- Closes the underside of a micro servo, catches its circuit board and clamps its lead. It carries no gears.
- Positions in mm from the case centre, with z up from the servo's lowest point.
- The case above meets it at z 8.2, outline 11.6 × 23.4. Lips 0.45 thick and 0.6 deep hang from it, centred at x ±5.03 (16.6 long) and y ±10.93 (5.2 long).
- Four 1.2 screws come from below at x ±4.55, y ±10.45; heads 2.1 × 0.9, ends no lower than z 0.
- Board 9 × 20, its corners cut off by 2 × 45° to pass the screws, between z 2.3 and 3.1, parts up to 1 high underneath; held from above near y 9.9. A motor at y -5 is soldered to it.
- Lead: three 1.0 cores side by side, leaving at +y. A tongue presses on them from z 7.6.
- Dry use, some tugging on the lead; 50,000 a year.

With no gear loads to carry, plain nylon is enough. It flows well into the thin walls outside the screw holes, which are 0.6 mm thick at the rim and thinner toward the floor.

The walls are 1.0 mm and the floor 0.8 mm, with its inner face at z 1.2; that leaves 1.1 mm for the board's parts. Ledges end 0.15 mm under the board, beside the motor and at the lead end, so they catch it without straining the solder.

The lead lies in a slot 3.3 mm wide on a sill at z 6.8. Against the tongue this leaves 0.8 mm for 1.0 mm cores, and the squeeze takes the tugs. Rebates 0.7 mm deep clear the lips.

The screw heads sit in recesses open to the corners, as closed ones would leave almost no wall outside a 2.1 mm head. The walls have 1° of draft, and the mould parts at the rim.

CAD program (build123d, mm):

```python
"""Bottom cover."""

import math
from build123d import *

LENGTH, WIDTH, CORNER = 23.4, 11.6, 0.5
Z_BASE = 0.4
Z_LOWER_SEAM = 8.2
DRAFT, COVER_DRAFT, EDGE_R = 0.5, 1.0, 0.3
WALL, THIN_WALL, INSIDE_R = 1.0, 0.8, 0.3  # the floor is the thin wall
BREAK = 0.1
LIP_T, LIP_H, LIP_PLAY = 0.45, 0.6, 0.08  # stepped joint at the lower seam
SIDE_LIP, END_LIP = 16.6, 5.2  # lengths of the lips
Z_DECK = 16.3
RIB_T = 0.9
SCREW_X, SCREW_Y = 4.55, 10.45
SCREW_HEAD_D, SCREW_HEAD_H = 2.1, 0.9
SCREW_CLEAR = 1.3
SCREW_BOSS_R = 1.45
SCREWS = [(sx * SCREW_X, sy * SCREW_Y) for sx in (1, -1) for sy in (1, -1)]
Y_OUTPUT, CENTRES = 6.0, 5.6
Y_PIN = Y_OUTPUT - CENTRES
MOTOR_CENTRES = 5.4
Y_MOTOR = Y_PIN - MOTOR_CENTRES
Z_CEILING = Z_DECK - WALL
MOTOR_L = 12.0
INSULATOR_T = 0.2
BOARD_W = 9.0
BOARD_T = 0.8
Z_BOARD, LEDGE_GAP = Z_CEILING - MOTOR_L - INSULATOR_T, 0.15
LEG_PITCH, Y_LEG = 4.4, 9.9  # two legs of the middle case hold the board's lead end down
CORE_D = 1.0
LEAD_SLOT, LEAD_GAP, CLAMP_L = 3 * CORE_D + 0.3, 0.8 * CORE_D, 1.55  # a tongue of the middle case clamps the lead on the cover's sill
Z_LEAD = Z_LOWER_SEAM - LIP_H - LEAD_GAP / 2
UP = (Align.CENTER, Align.CENTER, Align.MIN)


def level(z):
    return Plane.XY.offset(z)


def drawn_in(z):
    """How far the draft has drawn the case's walls in at height z."""
    return abs(z - Z_LOWER_SEAM) * math.tan(math.radians(DRAFT if z > Z_LOWER_SEAM else COVER_DRAFT))


def case_outline(z, length=None, corner=CORNER):
    with BuildSketch(level(z)) as outline:
        Rectangle(WIDTH - 2 * drawn_in(z), length or LENGTH - 2 * drawn_in(z))
        chamfer(outline.vertices(), corner)
    return outline.sketch


def room_outline(z, play=0.0):
    """The inside of the case, between its four screw bosses."""
    inset = 2 * (drawn_in(z) + WALL + play)
    with BuildSketch(level(z)) as outline:
        Rectangle(WIDTH - inset, LENGTH - inset)
        with Locations(*SCREWS):
            Circle(SCREW_BOSS_R + play, mode=Mode.SUBTRACT)
        fillet(outline.vertices(), 1.5 * INSIDE_R)
    return outline.sketch


def lip_outline(play=0.0):
    """The four lips of the lower seam; with play, the rebates that take them."""
    x, y = WIDTH / 2 - WALL + LIP_T / 2, LENGTH / 2 - WALL + LIP_T / 2
    with BuildSketch(level(Z_LOWER_SEAM)) as lips:
        with GridLocations(2 * (x - 2 * play), 0, 2, 1):
            Rectangle(LIP_T + 6 * play, SIDE_LIP + 2 * play)
        with GridLocations(0, 2 * (y - 2 * play), 1, 2):
            Rectangle(END_LIP + 2 * play, LIP_T + 6 * play)
    return lips.sketch


def hollow(outline, depth, draft):
    """A drafted room with a rounded end"""
    with BuildPart() as room:
        extrude(outline, depth, taper=draft)
        fillet(room.edges().group_by(Axis.Z)[-1 if depth > 0 else 0], INSIDE_R)
    return room.part


floor, sill = Z_BASE + THIN_WALL, Z_LEAD - LEAD_GAP / 2
outward = (Align.CENTER, Align.MIN)
with BuildPart() as cover:
    extrude(case_outline(Z_LOWER_SEAM), Z_BASE - Z_LOWER_SEAM, taper=COVER_DRAFT)
    fillet(cover.edges().group_by(Axis.Z)[0], EDGE_R / 2)
    # Board room, and rebates for the lips of the middle case
    add(hollow(room_outline(Z_LOWER_SEAM), floor - Z_LOWER_SEAM, COVER_DRAFT), mode=Mode.SUBTRACT)
    extrude(lip_outline(LIP_PLAY), -LIP_H - BREAK, taper=2, mode=Mode.SUBTRACT)
    # Ledges catch the board: beside the motor, and under the legs of the middle case
    with BuildSketch(level(floor)):
        with Locations((0, Y_MOTOR)):
            with GridLocations(BOARD_W, 0, 2, 1):
                Rectangle(WALL, RIB_T)
        with Locations((0, Y_LEG - WALL / 2)):
            Rectangle(LEG_PITCH + WALL, CLAMP_L, align=outward)
    extrude(amount=Z_BOARD - BOARD_T - LEDGE_GAP - floor)
    # Sill and slot for the lead
    with BuildSketch(level(floor)):
        with Locations((0, LENGTH / 2 - CLAMP_L)):
            Rectangle(LEAD_SLOT - 2 * BREAK, WALL, align=outward)
    extrude(amount=sill - floor, taper=DRAFT)
    with Locations((0, LENGTH / 2, sill)):
        Box(LEAD_SLOT, 3 * WALL, 2 * CORE_D, align=UP, mode=Mode.SUBTRACT)
    # The screw heads sit in open corner recesses
    with BuildSketch(level(SCREW_HEAD_H)):
        with GridLocations(2 * SCREW_X + SCREW_HEAD_D, 2 * SCREW_Y + SCREW_HEAD_D, 2, 2):
            RectangleRounded(2 * SCREW_HEAD_D + BREAK, 2 * SCREW_HEAD_D + BREAK, SCREW_HEAD_D / 2)
    extrude(amount=-SCREW_HEAD_H, mode=Mode.SUBTRACT)
    with Locations(*SCREWS):
        Cylinder(SCREW_CLEAR / 2, Z_LOWER_SEAM, align=UP, mode=Mode.SUBTRACT)

result = cover.part
```
